A switch cabinet on a forge vehicle has an open front that must close tight against scale dust, yet open for an electrician. This part gives the cabinet's mouth a face for its lid.

Datum is the middle of the mouth.
- The cabinet is a welded mild steel shell, 400 × 690 mm outside, with 4 mm walls and 40 mm outside corners.
- The lid is a flat 4 mm sheet, cut to suit this part and held by M6 × 16 screws.
- A foam strip 28 mm wide and 3 mm thick lies between them, squeezed to 2 mm.
- The lid comes out through a window of 460 × 750 mm, centred on the datum, in the housing 79 mm in front of it.
- A platform crosses close in front of that window, with its top 195 mm below the datum.
- Nothing may narrow the mouth inside the shell.
- Six a year.

The shell's 4 mm edge is too thin for a seal or a thread, so a flat rim is welded onto it. Its opening is 392 × 682 mm, flush with the shell's inside. Its outside is 448 × 738 mm. That makes a land 28 mm wide, the width of the foam, and a lid of the same outline passes the window with 6 mm to spare on each side. The platform bars its way straight out, so the lid is tipped forward and drawn out top first, over the platform.

Six M6 threads sit in the long sides, 212 mm from the middle and 305 mm apart. They lie 12 mm outside the shell's outer face. The holes can go right through without opening the cabinet to dust, and the screw tips end in free air.

A thickness of 8 mm gives the M6 screws more than a diameter of thread. Mild steel matches the shell for welding. The rim is laser-cut in one piece, then drilled and tapped in a jig.

The part in CadQuery (millimetres):

```python
"""Cabinet frame. Y is up, and the middle of the mouth lies at (0, 455). The shell is welded on at z = 0, and the foam lies on z = 8."""

import cadquery as cq

CABINET = (-200, 110, 200, 800, 40)
CABINET_T = 4
CABINET_LIP = 24
CABINET_FRAME_T = 8


def window(x0, y0, x1, y1, radius, thickness, grow=0):
    return (
        cq.Workplane("XY", origin=((x0 + x1) / 2, (y0 + y1) / 2, 0))
        .rect(x1 - x0 + 2 * grow, y1 - y0 + 2 * grow)
        .extrude(thickness)
        .edges("|Z")
        .fillet(radius + grow)
    )


def holes(centres, diameter, thickness):
    return cq.Workplane("XY").pushPoints(centres).circle(diameter / 2).extrude(thickness)


LID_HOLES = [(u, v) for u in (CABINET[0] - CABINET_LIP / 2, CABINET[2] + CABINET_LIP / 2) for v in (CABINET[1] + CABINET[4], (CABINET[1] + CABINET[3]) / 2, CABINET[3] - CABINET[4])]
screw = 6
thickness = CABINET_FRAME_T

rim = (
    window(*CABINET, thickness, grow=CABINET_LIP)
    .cut(window(*CABINET, thickness, grow=-CABINET_T))
    .cut(holes(LID_HOLES, screw, thickness))
)

result = rim
```
